- Carries a 30 kg payload from a carriage inside a covered stage to a table above the fixed cover, which passes through it.
- Datum: centre of its seat on the carriage plate; y along the travel.
- Seat: full support out to x = ±40; M5 threads at (±21, ±52.5); 5 mm dowels at (−17.5, ±32.5), standing 10 proud.
- Cover: 103 wide, crown at height 31, shoulders at 21, lower edges at 8.5. Fixed walls lie 2 below the datum.
- Belt anchorage: a toothed plate, placed by the same dowels; seat at height 7, M4 screws at (±17, ±21) and (±17, ±44). All screws are reached from above with the cover off.
- Table: M5 at x = ±59, y = ±25 and ±50; 5 mm dowels at (±59, 0); height 46 at most.
- Sensor flag: two M3 in the +x side, at height 4, y = −1.75 and −8.25.
- Length 117 at most. 500 a year.

A ring round a constant cover section can be cut from a hollow extrusion. In 6063-T6 the saddle is 130 wide, 116 long and 36 high, with its seat and table faced after sawing.

The opening follows the cover with 1.5 mm all round. The floor is 7 mm thick, so it passes under the cover's edges and its top is the belt's seat. The side walls are 12 mm thick and centred on the table's screws, so the M5 threads go 10 deep with 6 mm of metal either side of their axes.

With 30 kg standing on it, each side carries 147 N about 19 mm outside the full support. Over a section 116 × 7 mm that is 3 MPa.

Two notches, 54 wide, open the roof over the belt and seat screws. A bridge 26 long stays between them and ties the walls together; it is 3.5 mm thick in the middle.

The model, in CadQuery:

```python
"""Saddle. The brief's datum, the centre of its seat, lies at (0, 0, 44)."""

import math
import cadquery as cq

PITCH = {3: 0.5, 4: 0.7, 5: 0.8, 6: 1}
TAP_DRILL = {3: 2.5, 4: 3.3, 5: 4.2, 6: 5}
CLEAR = {3: 3.4, 4: 4.5, 5: 5.5}
DRILL_POINT = 140
DOWEL_D = 5
THREAD = {3: 7, 4: 8, 5: 12, 6: 9.5}  # depth of blind threads


def four(a, b):
    """The corners of a rectangle about the origin."""
    return [(-a, -b), (a, -b), (a, b), (-a, b)]


COVER_W = 103
COVER_TOP = 75
COVER_SHOULDER = 65
COVER_R = 3.5
CROWN_R = ((COVER_W / 2) ** 2 + (COVER_TOP - COVER_SHOULDER) ** 2) / (2 * (COVER_TOP - COVER_SHOULDER))
COVER_SEAT = 69
SADDLE_W = 130
SADDLE_L = 116
SADDLE_Z = 44
TABLE_Z = 80
SADDLE_FLOOR, TUNNEL_GAP, SADDLE_EDGE = 7, 1.5, 1
NOTCH_W, BRIDGE_L, NOTCH_R = 54, 26, 4.5
TABLE_X, TABLE_PITCH, TABLE_THREAD, TABLE_PIN_DEPTH = 59, 25, 10, 8
TABLE_HOLES = [(s * TABLE_X, k * TABLE_PITCH) for s in (-1, 1) for k in (-2, -1, 1, 2)]
TABLE_PINS = [(-TABLE_X, 0), (TABLE_X, 0)]
SADDLE_SCREWS = four(21, 52.5)
SADDLE_DOWELS = [(-17.5, -32.5), (-17.5, 32.5)]  # on one side, so that the saddle fits one way round; they also place the toothed plate
BELT_PITCH = 5
CLAMP_TEETH = 13
GRIP_L = CLAMP_TEETH * BELT_PITCH
CLAMP_Y = GRIP_L / 2
CLAMP_HOLES = four(17, 11.5)
CLAMP_Z = SADDLE_Z + SADDLE_FLOOR
CLAMP_SCREWS = [(x, s * CLAMP_Y + y) for s in (-1, 1) for x, y in CLAMP_HOLES]
FLAG_Y = -5
FLAG_SCREWS = [(FLAG_Y - 3.25, 48), (FLAG_Y + 3.25, 48)]


def turned(profile):
    """A solid of revolution about z, through (radius, z)."""
    return cq.Workplane("XZ").polyline(profile).close().revolve(360, (0, 0), (0, 1))


def point_length(d):
    return d / 2 / math.tan(math.radians(DRILL_POINT / 2))


def drilled_depth(d, thread):
    """A blind thread is drilled three pitches deeper."""
    return thread + 3 * PITCH[d]


def tapped(d, thread):
    """A blind tapped hole, with its tap drill's run-out and point."""
    core, deep = TAP_DRILL[d] / 2, drilled_depth(d, thread)
    return turned([(0, 0), (d / 2, 0), (d / 2, -thread), (core, -thread), (core, -deep), (0, -deep - point_length(2 * core))])


def pin_hole(depth):
    """A blind reamed hole for a dowel, with its lead-in."""
    r, core, deep = DOWEL_D / 2, DOWEL_D / 2 - 0.1, depth + 1
    return turned([(0, 0), (r + 0.3, 0), (r, -0.3), (r, -depth), (core, -depth), (core, -deep), (0, -deep - point_length(2 * core))])


def bore(d, depth, lead_in=0.0):
    """A flat-bottomed or through hole."""
    mouth = [(d / 2 + lead_in, 0), (d / 2, -lead_in)] if lead_in else [(d / 2, 0)]
    return turned([(0, 0), *mouth, (d / 2, -depth), (0, -depth)])


def holes(shape, face, places):
    """That hole at each place on a face, ready to be cut."""
    return face.pushPoints(places).eachpoint(lambda place: shape.val().moved(place), True)


def crown(gap, bottom, radius):
    """The cover's outline, larger by gap, down to bottom, along the whole saddle."""
    half, r = COVER_W / 2 + gap, CROWN_R + gap
    shoulder = COVER_TOP - CROWN_R + math.sqrt(r * r - half * half)
    return (
        cq.Workplane("XZ", origin=(0, SADDLE_L / 2, 0))
        .moveTo(half, shoulder)
        .lineTo(half, bottom)
        .lineTo(-half, bottom)
        .lineTo(-half, shoulder)
        .threePointArc((0, COVER_TOP + gap), (half, shoulder))
        .close()
        .extrude(SADDLE_L)
        .edges("|Y").edges(">Z")
        .fillet(radius)
    )


tunnel = crown(TUNNEL_GAP, CLAMP_Z, COVER_R + TUNNEL_GAP).edges("|Y").edges("<Z").fillet(1)

# the two notches over the belt clamps; they run out past the ends
notch_end = SADDLE_L / 2 + 12
notch_y = (notch_end + BRIDGE_L / 2) / 2
notches = (
    cq.Workplane("XY", origin=(0, 0, COVER_SEAT))
    .pushPoints([(0, -notch_y), (0, notch_y)])
    .rect(NOTCH_W, notch_end - BRIDGE_L / 2)
    .extrude(TABLE_Z - COVER_SEAT)
    .edges("|Z")
    .fillet(NOTCH_R)
)

table = cq.Workplane("XY", origin=(0, 0, TABLE_Z))
floor = cq.Workplane("XY", origin=(0, 0, CLAMP_Z))
underside = cq.Workplane("XY", origin=(0, 0, SADDLE_Z))
side = cq.Workplane("YZ", origin=(SADDLE_W / 2, 0, 0))
dowel_hole = bore(DOWEL_D, SADDLE_FLOOR, 0.3).rotate((0, 0, 0), (1, 0, 0), 180)

saddle = (
    cq.Workplane("XY", origin=(0, 0, SADDLE_Z))
    .box(SADDLE_W, SADDLE_L, TABLE_Z - SADDLE_Z, centered=(True, True, False))
    .edges("|Z")
    .chamfer(SADDLE_EDGE)
    .cut(tunnel)
    .cut(notches)
    .cut(holes(tapped(5, TABLE_THREAD), table, TABLE_HOLES))
    .cut(holes(pin_hole(TABLE_PIN_DEPTH), table, TABLE_PINS))
    .cut(holes(bore(CLEAR[5], SADDLE_FLOOR), floor, SADDLE_SCREWS))
    .cut(holes(bore(4, SADDLE_FLOOR), floor, CLAMP_SCREWS))
    .cut(holes(dowel_hole, underside, SADDLE_DOWELS))
    .cut(holes(tapped(3, THREAD[3]), side, FLAG_SCREWS))
)

result = saddle
```
